Background: an aluminium table slides along the hard-anodised shoulders of an air cylinder and needs something to run on. Two of these go under each table, so we need 6,000 a year.

- Pocket in the table's underside: 70 x 3.2 mm, corners 1.5 mm, 1.6 mm deep.
- The table must ride 0.4 mm above the shoulder, which is 5 mm wide.
- It must stay in the pocket by itself when the table is lifted off, and go in by hand without glue.
- Load: about 50 N spread along it, half of the 100 N that the table carries, and up to 50 N towards one end when the table hits its stop.
- Motion: 0.5 m/s, back and forth, with grease from assembly only and some dust about.

Grease applied once and constant sliding on anodised aluminium point to acetal. The part is a plain moulded strip, 2 mm thick: 1.6 mm fills the pocket and 0.4 mm stands out to carry the table.

Pressure is low. Even if 50 N falls on the last quarter of the strip, that is 50 / (17 x 3) = 1 MPa. The steady load adds 50 / (68 x 3) = 0.25 MPa, which makes about 1.2 MPa at that end.

The strip is 3 mm wide in a 3.2 mm pocket, so it drops in easily. Five pairs of small ribs along its sides measure 3.4 mm across and crush by 0.1 mm a side, which holds it without glue and tolerates scatter in the milled width. The end ribs wedge in the pocket's rounded corners and locate the strip lengthwise.

At 68.4 mm long it leaves 0.8 mm free at each end. The mould is gated at an end, and the stub of the gate fits in that space without being trimmed flush.

CAD program (OpenSCAD, mm):

```openscad
// Slide bearing.

$fn = 96;

INLAY_W = 3.2;
BEARING_L = 70;
BEARING_T = 2;
INLAY_PLAY = 0.1;
RIB_R = 0.4;
CRUSH = 0.1;
GATE_ROOM = 0.8;

// A slot along y, centred, of the given overall length.
module slot(length, r) {
    hull()
        for (side = [-1, 1])
            translate([0, side * (length / 2 - r)])
                circle(r);
}

// The outline of a moulding that is easy in its pocket, and grips it by crush ribs.
// Those at its corners wedge in the pocket's round ends, which leave room for the gate's stub.
module inlay(pocket_length, ribs) {
    length = pocket_length - 2 * GATE_ROOM;
    pitch = (length - 2 * RIB_R) / (ribs - 1);

    offset(r = RIB_R)
        square([length - 2 * RIB_R, INLAY_W - 2 * INLAY_PLAY - 2 * RIB_R], center = true);
    for (i = [0 : ribs - 1])
        translate([(i - (ribs - 1) / 2) * pitch, 0])
            slot(INLAY_W + 2 * CRUSH, RIB_R);
}

module bearing() {
    linear_extrude(BEARING_T)
        rotate(90)
            inlay(BEARING_L, 5);
}

bearing();
```
